A hand-cranked toy sewing machine needs a base, 50,000 a year, that carries body and mechanism with its cloth surface 36 mm above the table, within 250 × 160 mm. From its centre (x toward the crank, y away from the child), 3 mm rivets go at (−55.5, ±14), (0, ±14) and (61, ±7.5), 2.9 mm screws at (30, ±17) and (66, ±17), and two 3 mm pips at (21, 17) and (75, 17) locate a moulded body whose length varies a little. Needle and feed teeth pass through within x −79 to −69 and y −13 to 2, a gear within x 42 to 51 and y −13 to 5, and four foot brackets bear under the top and under the corners of an edge 7 mm above the table, while a child pushes the crank with 8 N, 114 mm up.

The base has to be stiff, cheap and able to take rivets and welded brackets, so it is a tray drawn from 0.8 mm DC01 sheet and painted. Two steps and a flat rim stiffen the thin sheet. The walls slope and the upper bends are generous, so that the sheet draws without tearing. The bend into the rim, only 2 mm inside, is too tight to draw over: the sheet is drawn there over 5 mm, about six times its thickness, and the bend is then struck to 2 mm.

The rim is 220 × 140 mm with 12 mm corners, and its underside lies 7 mm up for the foot brackets. Its cut edge lies open to a child's hands and, left square on 0.8 mm sheet, could cut them, so it is deburred and rounded by 0.3 mm, above and below, before painting.

All holes are pierced after drawing, because drawing would shift them. Rivets get 3.1 mm and screws 3.5 mm. One pip sits in a 3.15 mm round hole; the other has a slot 4.5 mm long, which takes up the body's variation in length without letting it turn.

The windows are 19 × 22 mm for needle and feed, and 11 × 28 mm for the gear, with 2 mm corners.

The model, in FreeCAD:

```python
"""Base."""

import math

import FreeCAD as App
import Part
from FreeCAD import Vector

BASE_L, BASE_W, RIM_R, BASE_T = 220, 140, 12, 0.8
EDGE_R = 0.3  # on the rim's cut edge, for a child's hands
RIM_Z, BED = 7, 36
CORNER_X, CORNER_Y = 80, 40
STEPS = [(10.8, BED - BASE_T / 2, 6.5), (13.2, 25.8, 4), (23.7, 21.3, 8.5), (24.3, RIM_Z + BASE_T / 2, 2)]
FEED_WINDOW, GEAR_WINDOW = (19, 22), (11, 28)
RIVET_HOLE = 3.1
PLATE_RIVETS = [(x, y) for x in (-55.5, 0) for y in (-14, 14)]
GEAR_RIVETS = [(61, -7.5), (61, 7.5)]
BODY_SCREWS, BODY_HOLE = [(x, y) for x in (30, 66) for y in (-17, 17)], 3.5
PIPS = [(21, 17), (75, 17)]
PIP_HOLE = 3.15
PIP_SLOT = 4.5
GEAR_X = 44.5
NEEDLE_X = -74
NEEDLE_Y = -6
UNDER_BED = BED - BASE_T

X, Y, Z = Vector(1, 0, 0), Vector(0, 1, 0), Vector(0, 0, 1)


def line(a, b):
    return Part.LineSegment(a, b).toShape()


def strip(middle, t):
    """The section of bent sheet, from its middle line as (x, y, inside radius)."""
    points = [Vector(x, y, 0) for x, y, _ in middle]
    runs = [(b - a).normalize() for a, b in zip(points, points[1:])]
    normals = [Vector(-run.y, run.x, 0) for run in runs]

    def side(d):
        """The edges of the line at d from the middle line."""
        edges = []
        at = points[0] + normals[0] * d
        for i in range(1, len(points) - 1):
            m, n = normals[i - 1], normals[i]
            radius = math.copysign(middle[i][2] + t / 2, runs[i - 1].cross(runs[i]).z)
            centre = points[i] + (m + n) * (radius / (1 + m.dot(n)))
            start, mid, end = [centre - v * (radius - d) for v in (m, (m + n).normalize(), n)]
            edges += [line(at, start), Part.Arc(start, mid, end).toShape()]
            at = end
        return edges + [line(at, points[-1] + normals[-1] * d)]

    first, last = [
        line(p + n * (t / 2), p - n * (t / 2))
        for p, n in ((points[0], normals[0]), (points[-1], normals[-1]))
    ]
    return Part.Face(Part.Wire(side(t / 2) + [last] + side(-t / 2)[::-1] + [first]))


def tray(reach):
    """The drawn sheet, its flange reaching so far from the corner centres."""
    middle = [(0, BED - BASE_T / 2, 0), *STEPS, (reach, RIM_Z + BASE_T / 2, 0)]
    corner = Vector(CORNER_X, CORNER_Y, 0)
    plate = Part.makeBox(2 * CORNER_X, 2 * CORNER_Y, BASE_T, Vector(-CORNER_X, -CORNER_Y, UNDER_BED))
    section = strip(middle, BASE_T)
    section.Placement = App.Placement(corner, App.Rotation(X, 90))
    end = section.extrude(Y * (-2 * CORNER_Y))
    bend = section.revolve(corner, Z, 90)
    flank = section.rotated(corner, Z, 90).extrude(X * (-2 * CORNER_X))
    origin = Vector(0, 0, 0)
    return plate.multiFuse([
        end, end.mirror(origin, X),
        flank, flank.mirror(origin, Y),
        bend, bend.mirror(origin, X), bend.mirror(origin, Y), bend.rotated(origin, Z, 180),
    ]).removeSplitter()


def rounded_block(x, y, z, length, width, height, radius):
    """A block centred on (x, y) and standing on z, its upright edges rounded."""
    block = Part.makeBox(length, width, height, Vector(x - length / 2, y - width / 2, z))
    upright = [e for e in block.Edges if abs(e.tangentAt(e.FirstParameter).z) > 0.9]
    return block.makeFillet(radius, upright)


def slot(x, y, z, length, width, height):
    """A round-ended slot along X, centred on (x, y) and standing on z."""
    r = width / 2
    c = length / 2 - r
    a, b = Vector(x - c, y - r, z), Vector(x + c, y - r, z)
    d, e = Vector(x + c, y + r, z), Vector(x - c, y + r, z)
    wire = Part.Wire([
        line(a, b),
        Part.Arc(b, Vector(x + length / 2, y, z), d).toShape(),
        line(d, e),
        Part.Arc(e, Vector(x - length / 2, y, z), a).toShape(),
    ])
    return Part.Face(wire).extrude(Z * height)


BASE_HOLES = [(at, RIVET_HOLE) for at in PLATE_RIVETS + GEAR_RIVETS] + [(at, BODY_HOLE) for at in BODY_SCREWS] + [(PIPS[0], PIP_HOLE)]
BASE_WINDOWS = [((NEEDLE_X + 2.7, NEEDLE_Y + 1), FEED_WINDOW), ((GEAR_X + 2.5, 0), GEAR_WINDOW)]

outline = rounded_block(0, 0, 0, BASE_L, BASE_W, 2 * BED, RIM_R)
part = tray(50).common(outline)
rim = [
    e for e in part.Edges
    if abs(e.CenterOfMass.x - BASE_L / 2) < 0.001 and abs(e.CenterOfMass.y) < 0.001
]
part = part.makeFillet(EDGE_R, rim)  # above and below; runs on round the whole rim

for (x, y), d in BASE_HOLES:
    part = part.cut(Part.makeCylinder(d / 2, BASE_T, Vector(x, y, UNDER_BED)))
for (x, y), size in BASE_WINDOWS:
    part = part.cut(rounded_block(x, y, UNDER_BED, *size, BASE_T, 2))
part = part.cut(slot(*PIPS[1], UNDER_BED, PIP_SLOT, PIP_HOLE, BASE_T))

result = part
Part.show(result)
```
